A small camera at the outer end of a robot's beam watches the shears, looking outward and 40° down. This part holds it. The datum is on the lower edge of the beam's side, 15 mm from its end. Two M3 threads in the 3 mm wall lie 15 and 28 mm from there, on a line that rises at 40° away from the end. The camera has a 28 mm head and an M22 barrel for a 22.5 mm hole, with a lock nut 27 mm across flats behind. It weighs 35 g, but a cane may catch it with 50 N. Rain and hose water reach it. One per machine, 120 a year.

The threads already lie on the camera's 40° line, so a plain L with one square fold aims the camera, with no angled bend. It is laser-cut from 2.28 mm 304.

The lock nut fixes how far out the camera sits. Its corners reach 15.6 mm from the centre, and the fold ends 4.6 mm from the beam, so the hole's centre is at 22 mm, which leaves 1.8 mm. At 20 mm the nut would ride up on the bend. The leg that carries the camera is 39 mm long and both are 34 mm wide, enough for the nut and the head.

A 50 N catch at the outer edge makes 2 Nm, or about 74 MPa across an M3 clearance hole. The camera's hole leaves the weaker section: 3 mm from its centre toward the beam, the lever is 20 mm and only 12.3 mm of the width is left, which makes about 94 MPa. 304 yields at about 205 MPa, so both hold. The leg on the beam is 35 mm long and ends 7 mm past the second screw.

CAD program (CadQuery, mm):

```python
"""Arm bracket. The origin is the datum on the beam's lower edge; x points out from the beam's side, and z up the 40° line of the threads."""

import cadquery as cq

MEDIUM = 2.28
CLEAR = {3: 3.4, 4: 4.5, 5: 5.5, 6: 6.6, 8: 9}
DEVICE_HOLE = 22.5  # IEC 60947-5-1 panel hole
BRACKET_REACH = 22
BRACKET_BEND = 2.3
BRACKET_HOLES = (15, 28)


def angle_section(a, b, t, r):
    """The section of a folded L with its outer corner at the origin."""
    return (
        cq.Workplane("XZ")
        .moveTo(r + t, 0)
        .lineTo(a, 0)
        .lineTo(a, t)
        .lineTo(t + r, t)
        .tangentArcPoint((t, t + r), relative=False)
        .lineTo(t, b)
        .lineTo(0, b)
        .lineTo(0, r + t)
        .tangentArcPoint((r + t, 0), relative=False)
        .close()
    )


bracket = (
    angle_section(BRACKET_REACH + 17, BRACKET_HOLES[1] + 7, MEDIUM, BRACKET_BEND)
    .extrude(17, both=True)
    .copyWorkplane(cq.Workplane("XY"))
    .pushPoints([(BRACKET_REACH, 0)])
    .circle(DEVICE_HOLE / 2)
    .cutBlind(MEDIUM)
    .copyWorkplane(cq.Workplane("YZ"))
    .pushPoints([(0, z) for z in BRACKET_HOLES])
    .circle(CLEAR[3] / 2)
    .cutBlind(MEDIUM)
)

result = bracket
```
